Five live and earth terminals need an insulating holder that fits both a 400 V, 16 A socket and its plug: 80,000 a year.

From the centre of its front face, z toward the wires:
- Five contacts on a 26.5 mm circle, 72° apart, one at the bottom. Their tails are 9 mm across and 17 long, with a 4 mm wire entry at the rear. An M3 screw with a 5.6 mm head points radially outward at z 12.
- A central post, 6.5 mm across, enters 4.8 mm. A 2.9 x 9.5 screw with a 5.5 mm head comes from behind into it.
- A 2.8 mm rib at the bottom, from y −22.4 outward, stops rotation.
- Two 5.5 mm tubes pass at x ±21, y 3.
- It enters a 48.8 mm well and rests on a ledge with a 42 mm opening.

Pushing a plug home loads the contacts with 150 N rearward. Terminals run warm.

It holds live metal, so the material is glass-filled PA6 of V0 grade, which stays stiff when warm. Injection moulding suits five deep chambers.

A 48 x 2.5 mm disc covers the ledge and passes into the well. Five towers surround the tails, with walls of about 1.5 mm and 3.2 mm between neighbours at the root. Each ends in a 1.5 mm wall with a 6 mm wire hole, which stops the contact from moving back. An open slot 6.2 mm wide lets the screw's head and a driver in from outside.

The central cup takes the post. Its 2 mm floor carries the screw head: 150 / (π x 5.5 x 2) = 4.3 MPa in shear. That floor leaves about 7 mm of the screw, point included, in the post.

Notches in the rim pass the two tubes and the rib, so the same piece fits socket and plug.

The model, in CadQuery:

```python
"""Terminal carrier. Five towers hold the contacts' tails, in the sockets and in the plug."""

from math import radians, tan
import cadquery as cq

slope = tan(radians(0.6))  # draft of bores, barrels and posts
small_hole = 3.3
pole_r = 13.25
plate_t = 2.5
tail_d = 9
tail_len = 17
entry_d = 4
terminal_z = 12
carrier_d, tower_wall, spigot_d, spigot_l, cup_floor, rib_w = 48, 1.5, 6.5, 5, 2, 2.8
plug_screws = [(side * 21, 3) for side in (-1, 1)]  # 3 off the middle, to clear the live terminals
boss_d = 5.5


def revolved(*profile):
    """A solid of revolution about z, from (radius, z) corners."""
    return cq.Workplane("XZ").polyline(profile).close().revolve()


def post(d, root, tip):
    """A drafted post or core pin, d across at its root."""
    return revolved((0, root), (d / 2, root), (d / 2 - abs(tip - root) * slope, tip), (0, tip))


tower_h, slot_floor = tail_len + 0.2 + tower_wall, terminal_z - 3.2


def tower_bore():
    return post(tail_d + 0.5, 0, tower_h - tower_wall)


def tower_slot():
    """The way to a terminal's screw."""
    depth = tower_h - slot_floor
    draft = 2 * depth * slope
    return (
        cq.Workplane("XY", origin=(tail_d / 2, 0, tower_h))
        .rect(7, 6.2)
        .workplane(offset=-depth)
        .rect(7 - draft, 6.2 - draft)
        .loft()
    )


def at_poles(body):
    """The body at each of the five poles, its x axis pointing outwards."""
    return (
        cq.Workplane("XY")
        .polarArray(pole_r, -90, 360, 5)
        .eachpoint(lambda loc: body.val().moved(loc), combine=False)
    )


def screw_ears(r):
    """Cutters for the round-ended notches that run from the rim round each of the plug's two tubes."""
    return (
        cq.Workplane("XY")
        .pushPoints([(x + x / abs(x), y) for x, y in plug_screws])
        .slot2D(2 + 2 * r, 2 * r)
        .extrude(plate_t)
    )


carrier = (
    post(carrier_d, 0, plate_t)
    .union(post(spigot_d + 3.6, plate_t, spigot_l + cup_floor))
    .cut(post(spigot_d + 0.3, 0, spigot_l))
    .cut(post(small_hole + 0.1, 0, spigot_l + cup_floor))
    .union(at_poles(post(tail_d + 2 * tower_wall + 0.4, plate_t, tower_h)))
    .cut(at_poles(tower_bore()))
    .cut(at_poles(post(entry_d + 2, tower_h, tower_h - tower_wall)))
    .cut(at_poles(tower_slot()))
    .cut(screw_ears(boss_d / 2 + 0.15))
    .cut(cq.Workplane("XY").center(0, -carrier_d / 2).rect(rib_w + 0.3, 3.8).extrude(plate_t))
)

result = carrier
```
